To cool a converter in a sealed drone hull, outside air must pass a heat sink without entering the hull; this part forms the air's way, and 100 are made a year. Heights are from the belly's outer face at the middle of its 84 x 57 mm opening: the belly is 1.6 mm thick, a deck with an 82.6 x 55.6 mm opening lies on it up to 3.1 mm, and the heat sink's flat base hangs at 19.6 mm on its own posts, with lengthwise fins, 77 x 48.5 mm in plan, reaching down to 9.6 mm. A 50 x 50 x 10 mm fan with M3 inserts at ±20 mm must sit under the fins and its lead must reach the hull, a 3 mm foam gasket squeezed to 2 mm seals the sink, and nothing may stand more than 5 mm below the belly in the spray.

The sink's base can serve as a lid, so the part is an open-topped well of 82 x 55 mm with 1.5 mm walls. A flange 3 mm wide rests on the deck. Polyurethane sealant fills the 1 mm gap between the well and the edge of the belly's opening, so that neither air nor water gets under the flange into the hull. The sink presses the well down through its gasket, so the duct needs no screws of its own. The top rim is widened to 3 mm to carry that gasket.

The floor stands 3 mm below the belly and is 2 mm thick, which puts the fan's top 0.6 mm under the fins. Air enters through a slotted guard under the fan, spreads along the fins and leaves by two slots at each end of the floor. The guard's slots are 4.5 mm wide with 1.2 mm bars.

The fan's screws are countersunk from below. Its lead passes a 2 mm hole in the side wall, small enough to be potted.

Flange, rim and grille in one thin piece would need a costly mould, so it is sintered in PA12 and painted.

The part in build123d (millimetres):

```python
"""Duct. A well in the belly, open to the outside only: the fan draws through the middle of its floor, and the air leaves at both ends.
The belly's outer face is at z = 327, and the middle of its opening at x = y = 0."""

import math
from build123d import *

CORNERS = [(1, -1), (-1, -1), (-1, 1), (1, 1)]  # front right, rear right, rear left, front left
SIDES = [-1, 1]
M3_CLEAR = 3.4
BELLY_Z = 327
SKIN = 1.6
GASKET_W = 3
SQUEEZE = 1
SHEET_T = 1.5
FLOOR_Z = BELLY_Z + SKIN
DECK_Z = FLOOR_Z + SHEET_T
DUCT, DUCT_R, DUCT_WALL, DUCT_Z, GUARD_T, GUARD_SLOT, GUARD_BAR = (82, 55), 4, 1.5, 324, 2, 4.5, 1.2
FAN, FAN_SCREWS, FAN_LEAD_AT = (50, 50, 10), [(sx * 20, sy * 20) for sx, sy in CORNERS], (15, 333.5)
SINK_POST = 18
SINK_GASKET_T = 3
SINK_Z = FLOOR_Z + SINK_POST


def tan(a):
    return math.tan(math.radians(a))


UP = (0, 0, 1)
RIGHT = (0, -1, 0)


def facing(at, way):
    """A place whose z points that way."""
    return Plane(at, z_dir=way).location


def turned(profile, at=(0, 0, 0), way=UP):
    """A body of revolution from (radius, height) points."""
    return facing(at, way) * Solid.revolve(Face(Wire.make_polygon([(r, 0, h) for r, h in profile])), 360, Axis.Z)


def hole(at, along, d, depth, **more):
    """A drilled hole, depth at its full diameter. more: flat (bottom), through, countersink, ream."""
    return dict(at=tuple(at), along=tuple(along), d=d, depth=depth, **more)


def bores(holes):
    """What the holes take away: threads at their major diameter, blind drills with their point."""
    found = []
    for h in holes:
        r, depth = h["d"] / 2, h["depth"]
        wall = [(h["tap"] / 2, 0), (h["tap"] / 2, h["tap_depth"])] if "tap" in h else [(r, 0)]
        if "countersink" in h:
            wall[:1] = [(h["countersink"] / 2, 0), (wall[0][0], h["countersink"] / 2 - wall[0][0])]
        if h.get("tap_depth", 0) < depth:
            wall += [(r, h["tap_depth"]), (r, depth)] if "tap" in h else [(r, depth)]
        point = 0 if h.get("flat") or h.get("through") else r / tan(59)
        found.append(turned([(0, 0), *wall, (0, depth + point)], h["at"], h["along"]))
    return found


def cut(*shapes):
    for shape in shapes:
        add(shape, mode=Mode.SUBTRACT)


def duct_outline(more):
    """Length, width and corner radius of the duct's outside, larger by more a side."""
    return DUCT[0] + 2 * more, DUCT[1] + 2 * more, DUCT_R + more


DUCT_TOP, FAN_Z = SINK_Z - SINK_GASKET_T + SQUEEZE, DUCT_Z + GUARD_T
DUCT_HOLES = [*[hole((x, y, DUCT_Z), UP, M3_CLEAR, GUARD_T, through=True, countersink=6.8) for x, y in FAN_SCREWS],
              hole((FAN_LEAD_AT[0], DUCT[1] / 2, FAN_LEAD_AT[1]), RIGHT, 2, DUCT_WALL, through=True)]  # the fan's lead is potted in it

pitch = GUARD_SLOT + GUARD_BAR
with BuildPart() as duct:
    for more, z, height in ((0, DUCT_Z, DUCT_TOP - DUCT_Z), (3, DECK_Z, DUCT_WALL), (GASKET_W - DUCT_WALL, DUCT_TOP - DUCT_WALL, DUCT_WALL)):
        with BuildSketch(Plane.XY.offset(z)) as plan:
            RectangleRounded(*duct_outline(more))
        extrude(plan.sketch, height)
    with BuildSketch(Plane.XY.offset(FAN_Z)) as well:
        RectangleRounded(*duct_outline(-DUCT_WALL))
    extrude(well.sketch, DUCT_TOP - FAN_Z, mode=Mode.SUBTRACT)
    with BuildSketch(Plane.XY.offset(DUCT_Z)) as guard:
        with GridLocations(pitch, 0, 8, 1):
            Rectangle(GUARD_SLOT, FAN[1])
        Circle(FAN[0] / 2 - 1.5, mode=Mode.INTERSECT)
        with Locations(*[(s * (FAN[0] / 2 + pitch + 1.5), 0) for s in SIDES]):
            with GridLocations(pitch, 0, 2, 1):
                SlotOverall(FAN[1], GUARD_SLOT, rotation=90)
    extrude(guard.sketch, GUARD_T, mode=Mode.SUBTRACT)
    cut(bores(DUCT_HOLES))

result = duct.part
```
